Under the floor of a quadcopter's body, a cross wall at the rear arms passes their lift, 46 N up at x = ±76 mm, to two longerons and the side skins, and lets cooling air through on its way aft. With z from the ground and x from the centre line, the floor is 2 mm thick with its underside at z = 223 and has slots of 20.1 x 2.1 mm for this wall at x = ±140; the longerons, 2 mm thick at x = ±42, reach from z = 185 to 223 and are notched from below up to z = 204; screw heads 5.7 mm across hang under the floor at x = ±65. The skin's inner shape at this station is given, nearly 400 mm wide; 20 walls are needed a year.

Loads are small and lie in the wall's plane, so a 2 mm phenolic laminate plate, routed to the skin's inner outline less a glue line, does the job.

It is 51 mm deep, from z = 172 to the floor. Two tabs, 20 mm long, enter the floor's slots and set its place before bonding. The longerons sit in slots cut from the top edge, because the lift at the sides pulls on the bottom edge, which therefore stays whole. At such a slot about 31.5 mm of depth remains: 46 N · 34 mm / 330 mm³ = 5 MPa. Half-round notches of 4 mm radius clear the screw heads. Five slots of 52 x 26 mm pass the air and save mass, and small cutter reliefs let the square corners seat.

CAD program (CadQuery, mm):

```python
"""Rear arm bulkhead."""

import math
import cadquery as cq

SIDES = (1, -1)
BOND = 0.15  # glue line
HULL = [
    # y, top, ridge, flank (x, z), chine (x, z), chine's rounding, bilge (x, z), tuck (x, z), keel, bottom
    (-590, 250, 5, (13, 246), (21, 241), 5, (15, 237), (10, 235), 5, 234),
    (-557, 278, 12, (35, 268), (51, 243), 7, (38, 226), (23, 220), 11, 218),
    (-492, 305, 18, (39, 283), (72, 241), 8, (60, 214), (37, 203), 17, 199),
    (-418, 327, 18, (60, 301), (89, 239), 10, (77, 205), (49, 188), 22, 183),
    (-348, 342, 14, (73, 308), (102, 250), 22, (87, 198), (54, 175), 26, 168),
    (-291, 353, 14, (70, 305), (107, 260), 28, (99, 194), (59, 169), 27, 150),
    (-257, 358, 20, (70, 310), (118, 269), 29, (106, 189), (63, 166), 26, 138),
    (-212, 362, 27, (77, 318), (130, 270), 30, (111, 191), (67, 163), 41, 100),
    (-154, 370, 33, (91, 314), (157, 262), 30, (132, 191), (76, 156), 47, 100),
    (-117, 374, 37, (119, 312), (213, 253), 25, (178, 183), (89, 147), 57, 100),
    (-82, 376, 35, (137, 317), (210, 266), 16, (195, 166), (102, 132), 62, 100),
    (-21, 379, 37, (150, 333), (200, 283), 13, (205, 145), (99, 131), 60, 100),
    (59, 383, 44, (141, 336), (193, 271), 12, (204, 153), (89, 143), 58, 100),
    (119, 381, 53, (121, 339), (208, 250), 16, (204, 166), (79, 152), 58, 100),
    (160, 384, 55, (104, 341), (174, 246), 26, (166, 178), (70, 159), 54, 100),
    (202, 389, 53, (94, 342), (126, 243), 28, (122, 185), (61, 163), 40, 140),
    (263, 373, 36, (72, 337), (108, 242), 28, (97, 192), (55, 173), 28, 166),
    (335, 376, 21, (53, 330), (107, 248), 26, (79, 207), (46, 192), 22, 188),
    (394, 376, 15, (36, 336), (64, 282), 18, (48, 250), (30, 238), 14, 234),
    (445, 374, 12, (20, 356), (27, 335), 8, (22, 318), (14, 310), 7, 307),
    (476, 368, 5, (10, 361), (11, 354), 3, (11, 346), (7, 342), 3, 341),
]
WALL = 1.2
ARM_Z = 240
ROTORS = {"front right": (225, 1, 7), "rear right": (135, -1, 94), "rear left": (45, 1, 7), "front left": (315, -1, 94)}  # bearing, hand, blade angle
SOCKET_RING = (60, 70)
SOCKET_LUG = (104, 112)
SOCKET_H = 30
SOCKET_SCREW = 16
SOCKET_R = sum(SOCKET_RING) / 2
SOCKET_SCREWS = [(r, side * SOCKET_SCREW) for r in (SOCKET_R, sum(SOCKET_LUG) / 2) for side in SIDES]
PLATE, SLOT_PLAY, RELIEF_D, TAB = 2, 0.1, 1.8, 20
FLOOR_Z = ARM_Z - SOCKET_H / 2 - PLATE
MID_Y = 88
MID_TAB_X = 140
MID_FROM_Z = 172
LONGERON_X = 42
LONGERON_H = 38
ARMS = [cq.Location((0, 0, ARM_Z), (0, 0, 1), bearing) for bearing, _, _ in ROTORS.values()]
SOCKET_HOLES = [(arm * cq.Location((x, y, 0))).toTuple()[0][:2] for arm in ARMS for x, y in SOCKET_SCREWS]


def hull_net(grow):
    """The control points of the skin's left half, from keel to spine at each station, moved outward by grow."""
    rings = []
    for y, top, ridge, flank, chine, rounding, bilge, tuck, keel, bottom in HULL:
        corner = cq.Vector(*chine)
        above, below = ((corner + (cq.Vector(*to) - corner).normalized() * rounding).toTuple()[:2] for to in (flank, bilge))
        half = [*[(share * keel, bottom) for share in (0, 0.35, 0.75, 1)], tuck, bilge, below, chine, above, flank, (ridge, top), (0, top)]
        rings.append([cq.Vector(x, y, z) for x, z in half])
    nose, tail = ([cq.Vector(0, row[0], row[4][1])] * len(half) for row in (HULL[0], HULL[-1]))
    moved = []
    for before, ring, after in zip([nose, *rings], rings, [*rings[1:], tail]):
        moved.append([])
        for k, point in enumerate(ring):
            if k < 2:
                around = cq.Vector(1, 0, 0)
            elif k > 9:
                around = cq.Vector(-1, 0, 0)
            else:
                around = (ring[k + 1] - point).normalized() + (point - ring[k - 1]).normalized()
            normal = (after[k] - before[k]).cross(around).normalized()
            across = cq.Vector(normal.x, 0, normal.z)
            moved[-1].append(point + across * (grow / max(across.Length ** 2, 0.3)))
    return [[a * 2 - b for a, b in zip(nose, moved[0])], nose, *moved, tail, [a * 2 - b for a, b in zip(tail, moved[-1])]]


def blend(values, t):
    """A uniform cubic B-spline's value at t."""
    k, f = int(t), t % 1
    weights = ((1 - f) ** 3, 3 * f ** 3 - 6 * f ** 2 + 4, -3 * f ** 3 + 3 * f ** 2 + 3 * f + 1, f ** 3)
    a, b, c, d = (value * (weight / 6) for value, weight in zip(values[k - 1:k + 3], weights))
    return a + b + c + d


def station(y):
    stations = [ring[0].y for ring in hull_net(0)]
    low, high = 1.05, len(stations) - 2.08
    for _ in range(50):
        middle = (low + high) / 2
        low, high = (middle, high) if blend(stations, middle) < y else (low, middle)
    return low


def hull_section(t, grow):
    """Points (x, z) along the skin's left half at t, from keel to spine."""
    poles = [blend(line, t) for line in zip(*hull_net(grow))]
    knots = [0] * 4 + [k + 0.5 for k in range(1, 9)] + [10] * 4
    points = []
    for step in range(201):
        u = step / 20
        k = max(i for i in range(3, len(poles)) if knots[i] <= u)
        near = poles[k - 3:k + 1]
        for level in (1, 2, 3):
            for j in range(3, level - 1, -1):
                i = j + k - 3
                share = (u - knots[i]) / (knots[i + 4 - level] - knots[i])
                near[j] = near[j - 1] * (1 - share) + near[j] * share
        points.append((near[3].x, near[3].z))
    return points


def hull_inside(y):
    """The room inside the skin at a station, laid flat: x across, y up."""
    half = hull_section(station(y), -WALL - BOND)
    other = [(-x, z) for x, z in reversed(half)]
    return cq.Workplane("XY").spline(half).spline(other[1:], includeCurrent=True).close()


y = MID_Y
middle_z = (FLOOR_Z + MID_FROM_Z) / 2
slot_z = FLOOR_Z - LONGERON_H / 2

bulkhead = (
    hull_inside(y + math.copysign(PLATE / 2, y))
    .extrude(PLATE)
    .intersect(cq.Workplane("XY").center(0, middle_z).rect(500, FLOOR_Z - MID_FROM_Z).extrude(PLATE))
)

lightening = (
    cq.Workplane("XY")
    .pushPoints([(x, middle_z - 3) for x in (-140, -80, 0, 80, 140)])
    .slot2D(52, 26)
    .extrude(PLATE)
)
# room for the sockets' screws
screw_room = (
    cq.Workplane("XY")
    .pushPoints([(x, FLOOR_Z) for x, along in SOCKET_HOLES if abs(along - y) < 5])
    .circle(4)
    .extrude(PLATE)
)
tabs = (
    cq.Workplane("XY")
    .pushPoints([(side * MID_TAB_X, FLOOR_Z) for side in SIDES])
    .rect(TAB, 2 * PLATE)
    .extrude(PLATE)
)
# the lower edge, which the lift pulls on, is whole
longeron_slots = (
    cq.Workplane("XY")
    .pushPoints([(side * LONGERON_X, slot_z + LONGERON_H / 2) for side in SIDES])
    .rect(PLATE + SLOT_PLAY, LONGERON_H)
    .extrude(PLATE)
)
bulkhead = bulkhead.cut(lightening).cut(screw_room).union(tabs).cut(longeron_slots)

# a relief for the cutter in each sharp inside corner
inset = (RELIEF_D / 2 - 0.2) / math.sqrt(2)
for end in SIDES:
    tab_corners = [(side * MID_TAB_X + end * (TAB / 2 + inset), FLOOR_Z + inset) for side in SIDES]
    slot_corners = [(side * LONGERON_X + end * ((PLATE + SLOT_PLAY) / 2 - inset), slot_z + inset) for side in SIDES]
    bulkhead = bulkhead.cut(
        cq.Workplane("XY").pushPoints(tab_corners + slot_corners).circle(RELIEF_D / 2).extrude(PLATE)
    )

result = bulkhead
```
